Four of these carry a 25 kg spraying drone on its skids, and its tank hangs from them in flight. Distances run along the leg from the skid's axis.
- Foot: stands on a stop at 16.2 mm, between two clamp halves bored 19.05 mm.
- Head: in a slit socket bored 19.15 mm, from 381.5 mm to its floor at 411.5 mm. The leg is pushed up into it from below.
- On the way it passes through a tank clamp bored 19.45 mm, near 244 mm. Other clamps for the same diameter sit where the equipment needs them.
- Slope: 20.5 degrees from the vertical.
- Landing: 125 N upward at the skid. Full-thrust climb: 96 N of pull.
- Light and cheap; the tender goes to the lowest price.
- Resists pesticide and wash water.

Clamps grip the leg at several heights, so it has to be one plain round bar or tube. The bores set 19.05 mm, which is 3/4 inch, a stock size. The stops set the length at 395.3 mm.

That leaves material and wall. The worst bending is at the socket's mouth, where the skid is 381.5 x sin 20.5° = 134 mm to the side: 125 N x 134 mm = 17 N m. A 1.2 mm wall has a section modulus of 283 mm3, so the stress is 59 MPa. Aluminium 6061-T6 yields at about 240 MPa. The leg weighs 72 g. Carbon would be lighter still, but at a price that the tender won't bear.

The tube is sawn and faced to length. The upper end gets a chamfer 0.8 mm long and 0.4 mm deep, which finds the tank clamp and then the socket. Anodising protects it from the spray.

CAD program (CadQuery, mm):

```python
"""Leg. Its foot is at z = 0, which lies 16.2 mm up the leg from the skid's axis; its head points to +z."""

import math
import cadquery as cq

ARM_Z = 437
LEAD_IN = 0.8
SHEET = 1.9
ROOT_H = 38
SPLAY = 20.5
LEG_D = 19.05
LEG_WALL = 1.2
FOAM_D = 50
SOCKET_FLOOR = 6
LEG_FOOT = 16.2


def tan(angle):
    return math.tan(math.radians(angle))


PLATE_Z = ROOT_H / 2 + SHEET
LEG_RISE = ARM_Z - PLATE_Z - FOAM_D / 2
LEG_TOP = math.hypot(LEG_RISE, LEG_RISE * tan(SPLAY))
LEG_L = LEG_TOP - SOCKET_FLOOR - LEG_FOOT

leg = (
    cq.Workplane("XZ")
    .polyline(
        [
            (LEG_D / 2 - LEG_WALL, 0),
            (LEG_D / 2, 0),
            (LEG_D / 2, LEG_L - LEAD_IN),
            (LEG_D / 2 - LEAD_IN / 2, LEG_L),
            (LEG_D / 2 - LEG_WALL, LEG_L),
        ]
    )
    .close()
    .revolve(360, (0, 0, 0), (0, 1, 0))
)

result = leg
```
